In a switch box, a pinion near the front must also turn an interlock crank behind the back wall. This shaft joins them. Distances are from the wall's outer face.

- **Pinion:** square socket of 10.1 mm, open to the rear, its rear face 124.3 mm in front. Another shaft fills the socket from 142 mm on. The pinion hangs on a separate frame and is pushed on from the front, unseen, after this shaft is in.
- **Wall:** 2 mm steel with a 9.6 mm round hole, in which the shaft turns.
- **Crank:** from 2.4 to 10.4 mm behind, bore 9.4 mm, with a 4 mm cross pin at mid-thickness. The pin lies at 45 degrees to the socket's flats.
- **Seal:** an O-ring 9 x 3 mm sits round the shaft between wall and crank.
- **Motion:** 130 degrees in all, by hand.
- **Load:** 13 N m if the handle is forced while the crank is blocked.
- **Yearly number:** 1,000.

The shaft has a square end to drive and a round end to turn and seal, so I start from bright square bar, 9.5 mm, and turn only the ends. Free-cutting 11SMnPb30 suits the turning and cross-drilling; zinc protects it.

- **9.5 mm in a 10.1 mm socket:** the pinion's frame and the wall hole won't line up exactly. The 0.6 mm of play lets the square float instead of binding.
- **Length 151 mm:** it enters the socket by 16.3 mm and stops 1.4 mm short of the other shaft.
- **Tapered nose, 4 mm:** it guides the pinion on when nobody can see the end.
- **Round end, 9.3 mm over 12.4 mm:** it passes wall, O-ring and crank. The square's corners form a shoulder at the wall's inner face, so the shaft can't slip out rearward.
- **Cross hole, 4 mm:** drilled across the square's corners, which sets the crank at its 45 degrees. This is the weakest section: 13,000 / (π × 9.3³ / 16 − 4 × 9.3² / 6) = 130 MPa in shear.

The model, in CadQuery:

```python
"""Lock shaft."""

import math

import cadquery as cq

DEPTH = 252
BODY_T = 2
WALL_Y = DEPTH - BODY_T
SHAFT_NOSE = 5
ON = 90
PIN_D = 4
NOSE_R = (3, 7.5)
TAIL, TAIL_L, TAIL_D, TAIL_SEAL = 9.5, 151, 9.3, 2.4
CRANK = (42, 24, 8)
CRANK_Y = DEPTH + TAIL_SEAL + CRANK[2]  # its rear face
TAIL_END = CRANK_Y - WALL_Y


def square_shaft(side, length):
    """Square bar with a turned lead-in, whose tip is z = 0."""
    lead_in = (
        cq.Workplane("XZ")
        .polyline([(0, 0), (0, -length), (NOSE_R[1], -length), (NOSE_R[1], -SHAFT_NOSE), (NOSE_R[0], 0)])
        .close()
        .revolve(360, (0, 0), (0, 1))
    )
    return cq.Workplane("XY").rect(side, side).extrude(-length).intersect(lead_in)


tail_end = cq.Workplane("XY", origin=(0, 0, -TAIL_L)).circle(TAIL_D / 2).extrude(TAIL_END)

pin_angle = math.radians(ON / 2)
pin_hole = (
    cq.Workplane(
        cq.Plane(
            origin=(0, 0, CRANK[2] / 2 - TAIL_L),
            xDir=(0, 0, 1),
            normal=(math.sin(pin_angle), math.cos(pin_angle), 0),
        )
    )
    .circle(PIN_D / 2)
    .extrude(TAIL, both=True)
)

result = square_shaft(TAIL, TAIL_L - TAIL_END).union(tail_end).cut(pin_hole)
```
